When a blower head is uncoupled or serviced, its loose leads end up under the skids. Give us a fixed place on the head's back to hang them: a 5 mm wire rope or an 8 mm cable, dropped in by a gloved hand. The auger motor's lead, 22 mm thick, comes loose too.

Use the back wall's outer face as x = 0, rearward positive, and the auger's axis as height 0. The wall is 3 mm steel, upright, and ends at height 99 in a bend. The space lies between 54 and 136 mm left of the centreline; from x = 108 on, a bolt reaches out to 62 mm. From height 200 up, the chute motor and its bracket reach into this space: as far back as x = 36, and farther from 103 mm left of the centreline on. Stay within x = 150, or it meets the hull when the head is raised. The lead should hang at least 50 mm behind the wall and 200 mm above the axis.

Count on a sideways tug of 200 N. It stands in the weather. 30 a year.

One flat plate can do all of it: 8 mm mild steel, cut by laser, welded upright to the back wall and coated with the head.

Its foot is 55 mm high and ends 5 mm below the wall's bend. From there it slopes up and back to a 65 mm wide post, between x = 43 and 108, whose top is at height 294. Its rear edge comes right up to the bolt: with the plate 58 to 66 mm left of the centreline, the two touch, and a little weld distortion or paint keeps the bolt out. So the plate is welded on at 66 to 74 mm, 4 mm clear of the bolt's end.

A slit, open at the top, takes the rope, the 8 mm cable or the auger motor's 22 mm lead. It is 24 mm wide: 10 mm would be enough for the first two, but the auger motor's lead wouldn't go in. It is some 80 mm deep, so a lead doesn't jump out when the head shakes, and it leans by 5°. Its bottom lies at about 212 and some 80 mm behind the wall, as asked. The post's rear half is left 15 mm wide at its foot, and a tug of 200 N at its tip, 70 mm higher, gives 14 N m / 160 mm³ = 88 MPa there. The post's outer top corners have 10 mm radii for hands and cables. The two corners at the slit's mouth have 3 mm radii, and the slit's cut edges are broken before the plate is coated.

A tug of 200 N at the slit's bottom acts about 143 mm from the arm's narrowest section, 33 x 8 mm near the wall: 28.6 N m / 351 mm³ = 81 MPa. At the post's tip it acts about 220 mm away: 44 N m / 351 mm³ = 125 MPa, about half of the steel's yield point of 235 MPa.

The model, in CadQuery:

```python
"""Cable stay. An upright plate with a slit, in which a rope or cable can be hung.

Drawn in side view from the auger's axis: x points forward, so the back wall's outer face is at x = -160, and y is the height.
z runs through the plate's thickness, from its middle, which stands 70 mm left of the head's centreline, clear of the bolt's end.
"""

import cadquery as cq

SHELL = ((152, 142), (114, 180), (94, 160), (-75, 184), (-160, 99), (-160, -95), (-112, -143))  # outside
STAY_X = (-268, -203)
STAY_TOP = 294
STAY_T = 8

(rear, front), (back, top) = STAY_X, SHELL[4]
plate = (
    cq.Workplane("XY")
    .polyline([(back, top - 60), (back, top - 5), (front, STAY_TOP - 110), (front, STAY_TOP), (rear, STAY_TOP), (rear, STAY_TOP - 110)])
    .close()
    .extrude(STAY_T / 2, both=True)
    .edges("|Z").edges(">Y").fillet(10)
)
slit = (
    cq.Workplane("XY")
    .moveTo((rear + front) / 2, STAY_TOP - 10)
    .slot2D(120 + 24, 24, 85)  # takes the auger motor's lead, 22 thick
    .extrude(STAY_T, both=True)
)
stay = plate.cut(slit)
stay = stay.edges("|Z").edges(">Y").sort(lambda e: e.Center().x)[1:3].fillet(3)  # the slit's mouth; its cut edges are broken before coating

result = stay
```
